Four 5 mm motor leads run through a robot's rolling forearm, in the ring between a 32 mm bore and a plastic tube, 19 mm outside and 17 mm inside. The tube holds the torch cable. At the front end, something must hold each lead clear of both walls while the forearm rolls ±150°, and stop the tube from sliding forward.

It mounts on a collar. From the collar's front face: a 40 mm recess goes 2 mm back, two M3 threads, 10 mm deep, stand level on a 48 mm circle, and the tube ends 4.5 mm ahead. In mid-roll the leads arrive 20° and 60° to each side of the top. They are fitted with plugs on, up to 15 mm thick, before the tube goes in. The leads are greased. 300 a year.

The leads rub here at every roll, so the guide is acetal, which is slippery and does not cut insulation. It is turned from rod, and the openings are milled.

Each lead gets a 5.5 mm eye on a 25.5 mm circle, midway between tube and bore. A plug cannot pass such an eye. It goes through the 17 mm middle instead, and the lead is then pushed sideways through a 4 mm neck into its eye. When the tube slides in, it closes the necks from inside. The leads bend over the ends of the eyes and necks as the forearm rolls, and square edges would wear their insulation there, so the edges are rounded by 0.5 mm at both ends.

The tube's seat is 19.5 mm wide and ends in a lip of 17 mm bore, 5 mm ahead of the collar's face, which keeps the tube from moving forward. The lip's front edge is coned where the torch cable leaves.

A 39.9 mm pilot centres the guide in the recess. The 56 mm disc, 8 mm thick, takes two M3 screws.

The part in CadQuery (millimetres):

```python
"""Front lead guide. Z points forward along the roll axis, with the collar's front face at z = 270; +Y is the top."""

import math
import cadquery as cq

LEAD_IN = 0.4
CLEAR = {3: 3.4, 4: 4.5, 5: 5.5, 6: 6.6, 8: 9, 10: 11, 12: 13.5, 14: 15.5, 16: 18}


def polar(radius, angle):
    return radius * math.cos(math.radians(angle)), radius * math.sin(math.radians(angle))


def revolved(profile):
    """Points (radius, height) turned about the Z axis."""
    return cq.Workplane("XZ").polyline(profile).close().revolve(360, (0, 0, 0), (0, 1, 0))


FOREARM_WALL_X = 264
FOREARM_BORE = 56
ROLL_TUBE_BORE, GUIDE_TUBE_D, GUIDE_TUBE_BORE, LEAD_D = 32, 19, 17, 5
LEAD_CIRCLE, GUIDE_SEAT_D, LEAD_EYE, LEAD_NECK = (ROLL_TUBE_BORE + GUIDE_TUBE_D) / 2, GUIDE_TUBE_D + 0.5, LEAD_D + 0.5, LEAD_D - 1
LEAD_ANGLES = {("Bend", 0): -60, ("Bend", 1): 60, ("Twist", 0): 20, ("Twist", 1): -20}  # from the top (+Y), toward +X
FRONT_EYES = {lead: 90 - angle for lead, angle in LEAD_ANGLES.items()}
LEAD_ROUND = 0.5  # at both ends of the eyes and necks, where the leads bend


def lead_neck(angle):
    """A lead goes through a guide's bore with its coupler on, and is pushed through this neck into its eye; the guide tube then shuts the neck."""
    inner, outer = GUIDE_TUBE_BORE / 2 - 2, LEAD_CIRCLE / 2
    return (cq.Workplane("XY", origin=(0, 0, GUIDE_REAR - 0.5))
            .center(*polar((inner + outer) / 2, angle))
            .slot2D(outer - inner + LEAD_NECK, LEAD_NECK, angle)
            .extrude(11))


COLLAR_FRONT = FOREARM_WALL_X + 6
GUIDE_PILOT_D, GUIDE_REAR = 40 - 0.1, COLLAR_FRONT - 2
GUIDE_LIP, GUIDE_FRONT = COLLAR_FRONT + 5, COLLAR_FRONT + 8

piece = revolved([
    (0, GUIDE_REAR),
    (GUIDE_PILOT_D / 2 - LEAD_IN, GUIDE_REAR),
    (GUIDE_PILOT_D / 2, GUIDE_REAR + LEAD_IN),
    (GUIDE_PILOT_D / 2, COLLAR_FRONT),
    (FOREARM_BORE / 2 - LEAD_IN, COLLAR_FRONT),
    (FOREARM_BORE / 2, COLLAR_FRONT + LEAD_IN),
    (FOREARM_BORE / 2, GUIDE_FRONT - LEAD_IN),
    (FOREARM_BORE / 2 - LEAD_IN, GUIDE_FRONT),
    (0, GUIDE_FRONT),
])

# The bore gets its steps last, so that the rounded edges run out into a plain wall.
rough_bore = cq.Workplane("XY", origin=(0, 0, GUIDE_REAR - 0.5)).circle(GUIDE_TUBE_BORE / 2 - 0.2).extrude(11)
piece = piece.cut(rough_bore)
for angle in FRONT_EYES.values():
    piece = piece.cut(lead_neck(angle))

leads = (cq.Workplane("XY", origin=(0, 0, GUIDE_REAR - 0.5))
         .pushPoints([polar(LEAD_CIRCLE / 2, angle) for angle in FRONT_EYES.values()])
         .circle(LEAD_EYE / 2)
         .extrude(11))
screws = (cq.Workplane("XY", origin=(0, 0, GUIDE_REAR - 0.5))
          .pushPoints([(24, 0), (-24, 0)])
          .circle(CLEAR[3] / 2)
          .extrude(11))
piece = piece.cut(leads).cut(screws)


def at_lead(edge):
    middle = edge.positionAt(0.5)
    return GUIDE_TUBE_BORE / 2 < math.hypot(middle.x, middle.y) < ROLL_TUBE_BORE / 2


piece = piece.faces("<Z or >Z").edges().filter(at_lead).fillet(LEAD_ROUND)

bore = revolved([
    (0, GUIDE_REAR - LEAD_IN),
    (GUIDE_SEAT_D / 2 + 2 * LEAD_IN, GUIDE_REAR - LEAD_IN),  # the cones run on past the end faces
    (GUIDE_SEAT_D / 2, GUIDE_REAR + LEAD_IN),
    (GUIDE_SEAT_D / 2, GUIDE_LIP),
    (GUIDE_TUBE_BORE / 2 + LEAD_IN, GUIDE_LIP),
    (GUIDE_TUBE_BORE / 2, GUIDE_LIP + LEAD_IN),
    (GUIDE_TUBE_BORE / 2, GUIDE_FRONT - 1.5),
    (GUIDE_TUBE_BORE / 2 + 2 * 0.8, GUIDE_FRONT + 1.5),
    (0, GUIDE_FRONT + 1.5),
])

result = piece.cut(bore)
```
